This is the fixed foot of a quadcopter's brushless motor, and it carries stator and bearings. Heights count from its mounting face, which lies in a round well 21.8 mm across and 5.5 mm deep. Four M3 screws come up on a 16 mm circle and reach 5 mm in. Between them, at 45° and 7.4 mm radius, the seat has four 4 mm holes for air, drainage and one bundle of leads. Two 4 × 7 × 2.5 mm bearings occupy 0.3 to 2.8 mm and 27.8 to 30.3 mm. The stator, with an 8.84 mm bore, sits from 7.8 to 29.8 mm, and its coils reach 1.6 mm lower. A ring 22 mm across spins from 7.5 mm up and may sink 0.2 mm. Lift is 10 N, peak torque 0.15 N m; 4,000 a year.

Both bearings must line up, so one piece holds them: a tube on a flanged foot, turned from 6061-T6 and finished on a mill. The seats are 6.99 mm for a light press, and the 6.2 mm bore between them leaves a shoulder behind each bearing.

The tube is 8.8 mm outside, a bonding fit in the stator, with 0.9 mm of wall at the upper seat. Its foot is 9.6 mm across up to 7.8 mm height, and the stator stands on that step. The flange is 21.5 mm across, so the well centres it with 0.3 mm of play. Its floor is 4.5 mm thick for the M3 threads.

A cup 19.8 mm wide leaves 1.7 mm of air under the coils. The rim ends at 7.1 mm, 0.4 mm below the spinning ring and still clear when that sinks. Four 4 mm holes match those in the seat, and four 5 mm slots in the rim admit air above the well. Black anodising protects it.

The model, in FreeCAD:

```python
"""Motor base, with z = 0 at the well's upper edge, 5.5 mm above the mounting face."""

import FreeCAD as App
import Part
from FreeCAD import Vector

WELL_H = 5.5
BASE_D, BASE_FLOOR, BASE_H, BASE_CUP = 21.5, 4.5, 1.6, 19.8
BASE_Z, CUP_Z = -WELL_H, BASE_FLOOR - WELL_H  # the mounting face, and the floor of the cup
MOUNT_R = 8
VENT_R, VENT_D, INLET_W = 7.4, 4, 5
TUBE_FOOT_D, TUBE_D, TUBE_BORE, TUBE_H = 9.6, 8.8, 6.2, 24.8
BEARING_D = 7
BEARING_W = 2.5
LEAD_IN = 0.3
BEARING_ZS, BEARING_SEAT = (BASE_Z + LEAD_IN, TUBE_H - BEARING_W), BEARING_D - 0.01  # N7
STATOR_Z = 2.3
Z_AXIS = Vector(0, 0, 1)


def turned(points):
    """A solid of revolution about z from its half section (radius, z)."""
    outline = Part.makePolygon([Vector(r, 0, z) for r, z in (*points, points[0])])
    return Part.Face(outline).revolve(Vector(0, 0, 0), Z_AXIS, 360)


def polar(shape, start=0):
    """Four copies of a shape around z, the first turned by the start angle."""
    return [shape.rotated(Vector(0, 0, 0), Z_AXIS, start + 90 * i) for i in range(4)]


seat, low, high = BEARING_SEAT / 2, BEARING_ZS[0] + BEARING_W, BEARING_ZS[1]
base = turned(((seat + LEAD_IN, BASE_Z), (BASE_D / 2 - LEAD_IN, BASE_Z), (BASE_D / 2, BASE_Z + LEAD_IN), (BASE_D / 2, BASE_H), (BASE_CUP / 2, BASE_H),
               (BASE_CUP / 2, CUP_Z), (TUBE_FOOT_D / 2, CUP_Z), (TUBE_FOOT_D / 2, STATOR_Z), (TUBE_D / 2, STATOR_Z),
               (TUBE_D / 2, TUBE_H - LEAD_IN), (TUBE_D / 2 - LEAD_IN, TUBE_H), (seat + LEAD_IN, TUBE_H), (seat, TUBE_H - LEAD_IN),
               (seat, high), (TUBE_BORE / 2, high), (TUBE_BORE / 2, low), (seat, low), (seat, BASE_Z + LEAD_IN)))

mount = Part.makeCylinder(3 / 2, BASE_FLOOR, Vector(MOUNT_R, 0, BASE_Z))  # M3
vent = Part.makeCylinder(VENT_D / 2, BASE_FLOOR, Vector(VENT_R, 0, BASE_Z))
# air inlets in the rim, from the well's upper edge upward
inlet = Part.makeBox(BASE_D / 2, INLET_W, BASE_H, Vector(VENT_R, -INLET_W / 2, 0))

for tool in polar(mount) + polar(vent, 45) + polar(inlet, 45):
    base = base.cut(tool)

result = base
Part.show(result)
```
